- Single eye of a toy robot, in a colour that contrasts with the head.
- It sits in a hole in the head's front, 6.2 mm across and 3 mm long. The inner end of the hole opens on a flat seat, 8 mm across, with a 0.3 mm chamfer at the hole's mouth.
- Datum: that seat, on the hole's axis. The head is open behind it until its back is fitted.
- The eye should bulge a little from the head.
- A child will pick at it. It must not come out under a 70 N pull, since it is small enough to choke on.
- 50,000 a year; the colour must not wear off.

The danger is the eye coming out forwards, so it goes in from behind and a flange holds it, not only glue. The flange is 7.4 mm across and 1 mm thick. Outside the hole's chamfer it bears on a ring 0.3 mm wide, about 6.7 mm², so 70 N gives some 10 MPa, which ABS stands. A bond on the seat stops it from being pushed back in; that hold is to be tested.

The body is 6 mm across, with 0.2 mm of play in the hole, and rises 4.3 mm from the seat, so its dome stands 1.3 mm proud. It is hollow from behind, with walls of 1.2 to 1.5 mm, to avoid a sink mark on the dome. Injection moulding with coloured resin leaves no paint to wear.

The part in build123d (millimetres):

```python
"""Eye."""

import functools
import math
from build123d import *

WALL = 1.5
RIB = 1.2
DRAFT = 1.0
RELIEF = 0.4  # the hollow's side wall ends this far below the dome's edge
EYE_D = 6
EYE_TIP = -12.1
EYE_SEAT_Y = -7.8
EYE_DOME = 1.5
EYE_FLANGE_D = 7.4
EYE_FLANGE_T = 1


def tan(degrees):
    return math.tan(math.radians(degrees))


@functools.cache
def make_eye():
    """A hollow dome with a flange, put in from inside the head."""
    r, flange, tip = EYE_D / 2, EYE_FLANGE_D / 2, EYE_SEAT_Y - EYE_TIP
    rim = (r - (tip - EYE_DOME) * tan(DRAFT), tip - EYE_DOME)
    with BuildPart() as part:
        with BuildSketch(Plane.XZ):
            with BuildLine():
                Polyline(rim, (r, 0), (flange, 0), (flange, -EYE_FLANGE_T), (r - RIB, -EYE_FLANGE_T), (r - WALL, rim[1] - RELIEF), (0, tip - WALL), (0, tip))
                TangentArc((0, tip), rim, tangent=(1, 0))
            make_face()
        revolve(axis=Axis.Z)
    return part.part


result = make_eye()
```
